The landing skids of a 2.4 kg model helicopter are smooth metal tubes. They slide on hard ground, and the strut sleeves round them would scrape. A small foot, three to a skid, is to carry the machine instead.

- Skid tube: 7 mm outside diameter, straight where the feet sit.
- Strut sleeves: 11.5 mm in diameter. Two of the three feet stand directly against a sleeve's end, and the sleeves must stay off flat ground.
- Load: the whole weight, 24 N, may land on one foot first.
- The foot must stay in place in flight, yet an owner must be able to push it along the tube by hand.
- Grass, tarmac, sun and damp.
- 12,000 a year.

The foot has to grip both the ground and the tube, so I make it a plain rubber ring. EPDM stands up to sun and damp.

The bore is 6.8 mm for the 7 mm tube. That stretches the rubber by about 3%, enough to hold the ring with no glue, while a firm push still moves it.

The outside is 12.8 mm. The strut sleeve measures 11.5 mm, so the ring stands 0.65 mm proud of it and meets flat ground first. It is 6 mm long, with both outer edges rounded to 1.2 mm so that they don't catch in grass. It is the same from both ends and can't go on the wrong way round.

The shape has no undercut, and a simple two-part compression mould makes it.

The part in CadQuery (millimetres):

```python
"""Skid ring."""

import cadquery as cq

SKID_D = 7

ring = (
    cq.Workplane("XY")
    .cylinder(6, 6.4)
    .edges("%CIRCLE")
    .fillet(1.2)
    .faces(">Z")
    .workplane()
    .hole(2 * (SKID_D / 2 - 0.1))
)

result = ring
```
